Each of a robot's two mop pads is turned by a small motor through a 40:1 worm drive. This is the worm.

- Wheel: acetal, 40 teeth, module 0.7, pitch diameter 28 mm, tip diameter 29.3 mm. Its flanks are relieved for a right-handed thread on an 8.4 mm pitch diameter. Centre distance 18.2 mm.
- Motor: 2 mm steel shaft, knurled to 2.07 mm from 8.5 to 18.25 mm beyond the motor's face. The wheel's middle lies 15 mm from that face.
- Room along the shaft: from 2 to 22 mm beyond the motor's face; 5.8 mm radially from its axis.
- Speed 6,000 rpm. Pad torque 0.15 N m in normal running and 0.5 N m at a jam, which puts 36 N of thrust on the worm.
- Grease-packed case; wet surroundings.

Two go into each robot, so 200,000 are needed a year.

At 6,000 rpm the thread slides past the wheel at π × 8.4 mm × 100/s = 2.6 m/s. Brass carries that heat away, runs well on acetal, and grips the knurled shaft through a plain 2 mm press-fit bore. C360 cuts freely, so bore, outside and thread are finished from bar in one chucking. A moulded thread would need a parting line across it or an unscrewing core.

The ratio fixes a single start with a lead of π × 0.7 = 2.2 mm. The outside is 9.8 mm and the thread 1.54 mm deep, which leaves 2.4 mm of wall over the bore.

The length follows from the wheel. Its tips cross the worm's outside over a chord of 2 × √(14.7² − 13.3²), about 12.5 mm, so the worm is 13 mm long. Centred on the wheel, it covers the whole knurl and stays inside the room.

CAD program (build123d, mm):

```python
"""Worm."""

from functools import cache
from math import radians, tan
from build123d import *

DRAFT = 1
SHAFT_D = 2
WORM_MODULE = 0.7
WORM_D = 8.4
WORM_L = 13


def discs(d, *points):
    with BuildSketch() as sketch:
        with Locations(*(points or [(0, 0)])):
            Circle(d / 2)
    return sketch.sketch


def outline(points, r=0):
    """A polygon, rounded by one radius or by one for each corner."""
    with BuildSketch() as sketch:
        Polygon(*points, align=None)
        for point, radius in zip(points, r if isinstance(r, tuple) else [r] * len(points)):
            if radius:
                fillet(sketch.vertices().sort_by_distance((*point, 0))[0], radius)
    return sketch.sketch


def slope(length, draft=DRAFT):
    return length * tan(radians(draft))


def prism(sketches, start, end, draft=DRAFT, along="z"):
    """Solids from start to end, which narrow toward the end by the draft."""
    plane, way = {"z": (Plane.XY, 1), "y": (Plane.XZ, -1), "x": (Plane.YZ, 1)}[along]
    solids = []
    for face in [f for sketch in (sketches if isinstance(sketches, list) else [sketches]) for f in sketch.faces()]:
        solid = Solid.extrude(face, (0, 0, way * (end - start)))
        if draft:
            sides = [f for f in solid.faces() if abs(f.normal_at().Z) < 0.5]
            solid = solid.draft(sides, Plane((0, 0, 0), z_dir=(0, 0, way * (end - start))), draft)
        solids.append(solid.moved(plane.offset(way * start).location))
    return solids


def cut(solids):
    add(solids, mode=Mode.SUBTRACT)


def bore(d, points, start, end, along="z"):
    return prism(discs(d, *points), start, end, 0, along)


ORIGIN = [(0, 0)]
WORM_LEAD, WORM_DEPTH = 3.1416 * WORM_MODULE, 2.2 * WORM_MODULE
WORM_OD, WORM_ROOT_W = WORM_D + 2 * WORM_MODULE, 0.5


@cache
def make_worm():
    """One start, right-handed, with a gap on +X at its middle. That middle is the origin, 15 mm beyond the motor's face; +X points to the wheel."""
    root, over = WORM_OD / 2 - WORM_DEPTH, WORM_OD / 2 + 0.2
    flank = WORM_ROOT_W / 2 + slope(over - root, 20)
    groove = Plane.XZ * outline([(root, -WORM_ROOT_W / 2), (over, -flank), (over, flank), (root, WORM_ROOT_W / 2)]).face()
    turn = Solid.sweep(groove, Wire([Edge.make_helix(WORM_LEAD, WORM_LEAD, root)]), is_frenet=True)
    with BuildPart() as part:
        Cylinder(WORM_OD / 2, WORM_L, rotation=(0, 0, 45))
        for k in range(-4, 4):
            cut(turn.moved(Pos(0, 0, k * WORM_LEAD)))
        cut(bore(SHAFT_D, ORIGIN, -WORM_L, WORM_L))
    return part.part


result = make_worm()
```
